When the top case of a servo is closed, the upper end of a hardened 2.02 mm gear pin has to find its support blind. The case is glass-filled resin with a 4.5 mm seat that runs from 0.2 to 2.95 mm above the top gear on the pin, its lowest 0.3 mm a lead-in that opens to 4.8 mm; the pin, with a 0.2 mm chamfer, ends at 2.8 mm. At stall it pushes sideways with about 220 N, and the gear also needs a face to limit its rise; 12,000 cases a year are built.

The resin alone would see over 40 MPa under the pin. A brass bush that fills the 4.5 mm seat spreads the 220 N to about 22 MPa, over the 2.25 mm that lead-in and chamfer leave to bear.

It is turned from C360 bar, 4.54 mm outside for a press of 0.04 mm, with a 0.2 mm chamfer on the end that enters the seat. The bore is 2.03 mm, only 0.01 over the pin, since any slack here would tilt the gears. A 0.2 mm cone at its mouth meets the pin's own chamfer and guides it in as the case closes.

At 2.9 mm long the bush stands 0.15 mm out of its seat. That puts its lower face 0.05 mm above the gear, which then runs against brass and never against the case.

The model, in build123d:

```python
"""Middle bush. z = 0 is its lower face, 0.05 mm above the gear; +z points into the seat."""

from build123d import *

PRESS = 0.04
SNUG = 0.01
FOOT_BORE = 2.0
PIN_PRESS = 0.02
MIDDLE_PIN_D = FOOT_BORE + PIN_PRESS
MIDDLE_SEAT = 4.5
BUSH_L = 2.9
BUSH_EDGE = 0.2
UP = (Align.CENTER, Align.CENTER, Align.MIN)
seat = MIDDLE_SEAT
pin_d = MIDDLE_PIN_D

bore = (pin_d + SNUG) / 2
with BuildPart() as bush:
    Cylinder((seat + PRESS) / 2, BUSH_L, align=UP)
    chamfer(bush.faces().sort_by(Axis.Z)[-1].edges(), BUSH_EDGE)
    Cylinder(bore, BUSH_L, align=UP, mode=Mode.SUBTRACT)
    Cone(bore + BUSH_EDGE, bore, BUSH_EDGE, align=UP, mode=Mode.SUBTRACT)

result = bush.part
```
